We need the member that closes the rear end of a welded load deck. Take its centre as datum, y across the machine and z up.

The deck sheet lies at z = 30. Two 40 mm wide under-rails, centred at y = ±300, reach 18 mm under the front edge at z = -30. Two 40 mm wide stiffeners at y = ±110 and two 70 mm wide fixing blocks at y = ±285 butt against the front face, 60 mm ahead of the deck's end. At both ends a sliding beam's head comes home, with its inner face at y = ±320, and it must not jam. A round lock guide of 33.8 mm runs through the member lengthwise to the machine, at y = 0 and z = -4, and is welded in. A foot of the load may set 7.4 kN anywhere on the member. People grip the outside. It lives outdoors, and 120 are built a year.

Sheet and under-rails are 60 mm apart, and so are the stiffeners and the deck's end. A 60 x 60 x 4 square tube in S355 fills that space without packing. It is sawn to 636 mm, which leaves 2 mm to each beam head.

If only the under-rails held it, 7.4 kN in the middle would give 7,400 x 600 / 4 = 1.1 kN m. With the lock guide's opening taken off, the section has about 13,000 mm³, so the stress is near 85 MPa.

The guide passes through 34 mm holes in both upright walls, 4 mm below the middle. They lie near the neutral line, where they cost little strength, and two walls hold the guide square.

The outer wall also has four open 26 mm holes, at 85 and 250 mm either side of the middle. Their edges are countersunk 0.3 mm for the fingers. All holes are drilled in a jig.

CAD program (CadQuery, mm):

```python
"""Rear end tube. It lies along x, which is the machine's y; its outer wall faces +y, the machine's rear."""

import cadquery as cq

SIDES = (-1, 1)  # front wall, rear wall
EDGE_BREAK = 0.3  # on cut edges that a hand meets; it is drawn only where a countersink makes it
LOCK_Z = 678
GUIDE_D = 34
DECK_W = 760
DECK_TOP = 720
TUBE, TUBE_WALL, TUBE_R, SHEET_T, PAD_T = 60, 4, 6, 4, 4  # 750 kg on a 100 mm foot put 270 MPa in the sheet
TUBE_TOP = DECK_TOP - PAD_T - SHEET_T
TUBE_Z = TUBE_TOP - TUBE / 2
DECK_IN_Y = DECK_W / 2 - TUBE
SIDE_HOLE_D = 26
END_HOLES = (-250, -85, 85, 250)


def box_tube(width, height, wall, radius, length):
    """Makes a hollow section that lies along x about the origin."""
    outer = cq.Workplane().box(length, width, height).edges("|X").fillet(radius)
    inner = (
        cq.Workplane()
        .box(length, width - 2 * wall, height - 2 * wall)
        .edges("|X")
        .fillet(radius - wall)
    )
    return outer.cut(inner)


def wall_holes(tube, diameter, xs, side=1, z=0):
    """Cuts holes in one wall of a tube."""
    cutters = (
        cq.Workplane("XZ", origin=(0, 0, z))
        .pushPoints([(x, 0) for x in xs])
        .circle(diameter / 2)
        .extrude(-side * TUBE)
    )
    return tube.cut(cutters)


def open_holes(tube, xs):
    """Cuts holes in a tube's outer wall, with their edges broken for the fingers."""
    return (
        tube.copyWorkplane(cq.Workplane("ZX", origin=(0, TUBE / 2, 0)))
        .pushPoints([(0, x) for x in xs])
        .cskHole(SIDE_HOLE_D, SIDE_HOLE_D + 2 * EDGE_BREAK, 90, depth=TUBE / 2)
    )


END_L = 2 * DECK_IN_Y - 4

tube = box_tube(TUBE, TUBE, TUBE_WALL, TUBE_R, END_L)
tube = open_holes(tube, END_HOLES)
for side in SIDES:
    tube = wall_holes(tube, GUIDE_D, [0], side, LOCK_Z - TUBE_Z)

result = tube
```
